- Carries the moving jaw of a small adjustable wrench and slides through its handle without turning.
- Datum: the moving jaw's gripping face. Distances run back toward the handle.
- Jaw: a zinc head 5 mm deep and 6 mm thick, fixed on the rod's front end for good. It must not turn or pull off.
- Guide block at the rear: a soft steel seat, 3.0 mm in diameter and 3.3 mm deep, its floor 47.5 mm behind the datum. It is fitted last, after the rod has passed through the nut.
- Nut: M4 x 0.7, 6H, 3.7 mm long. With the jaws shut it sits 2.65 to 6.35 mm behind the datum; the jaw then opens 36.4 mm.
- Two plain guide bores of 4.1 mm.
- Worst load: 260 N of pull, acting 10.7 mm beside the axis.
- Carried in pockets, so it meets sweat.
- 50,000 a year.

Bending governs: 260 x 10.7 = 2,780 N mm on a thread root of about 3.04 mm, plus the pull, gives 1,045 MPa. That calls for 42CrMo4, hardened to yield at about 1,200 MPa, with nickel against sweat.

The thread is rolled on a 3.45 mm blank, which leaves room for the plating. It runs from the block to 0.7 mm short of the head. The plain neck left there lets the casting die shut on the rod, because the zinc head is cast round its end.

Inside the head the rod runs on 4.2 mm, making it 51.7 mm long. A straight knurl stops turning. Behind it, a groove 0.8 mm wide and 2.8 mm in diameter takes the pull, at about 81 MPa on its shoulder.

The rear spigot is 3.1 mm, also knurled. It passes the nut's 3.24 mm minor diameter, yet is 0.1 mm over the block's seat, so its teeth cut their own grip. A 0.3 mm chamfer starts it.

The model, in FreeCAD:

```python
"""Rod, along Z from its rear end on the seat's floor. The datum, the jaw's gripping face, is at z = NECK_Z."""

import FreeCAD as App
import Part
from FreeCAD import Vector

THREAD, PITCH = 4, 0.7  # ISO 261 coarse: the lead angle of 3.6 degrees locks itself
EDGE_R = 0.3
LENGTH = 52
ZERO_X = 3.3
BLOCK_L = 4.5
SEAT_D = 3
SEAT_DEPTH = 3.3
BLANK_D, ROD_CHAMFER = 3.45, 0.3  # rolls to M4-6e (ISO 965), which leaves room for the plating
SPIGOT_D = SEAT_D + 0.1  # straight knurl, small enough to pass the nut's thread
NECK_Z = LENGTH - ZERO_X - BLOCK_L + SEAT_DEPTH  # where it enters the head
THREAD_FROM, THREAD_TO = SEAT_DEPTH, NECK_Z - PITCH  # the head's die shuts on a plain neck
ROD_L = NECK_Z + 4.2  # the end that the head is cast round
ANCHOR_KNURL = 2.6  # straight knurl that keys the head against turning
ANCHOR_D, ANCHOR_W = 2.8, 0.8  # ring groove behind it that takes the jaw's pull

groove_base = Vector(0, 0, NECK_Z + ANCHOR_KNURL)
groove = Part.makeCylinder(THREAD, ANCHOR_W, groove_base).cut(
    Part.makeCylinder(ANCHOR_D / 2, ANCHOR_W, groove_base)
)
inner_edges = [
    e for e in groove.Edges
    if isinstance(e.Curve, Part.Circle) and e.Curve.Radius < THREAD / 2
]
groove = groove.makeFillet(EDGE_R, inner_edges)

profile = [
    (0, 0), (SPIGOT_D / 2 - ROD_CHAMFER, 0), (SPIGOT_D / 2, ROD_CHAMFER), (SPIGOT_D / 2, THREAD_FROM),
    (THREAD / 2, THREAD_FROM + PITCH), (THREAD / 2, THREAD_TO), (BLANK_D / 2, THREAD_TO),
    (BLANK_D / 2, ROD_L), (0, ROD_L), (0, 0),
]
rod = (
    Part.Face(Part.makePolygon([Vector(x, 0, z) for x, z in profile]))
    .revolve(Vector(0, 0, 0), Vector(0, 0, 1), 360)
    .cut(groove)
)

result = rod
Part.show(result)
```
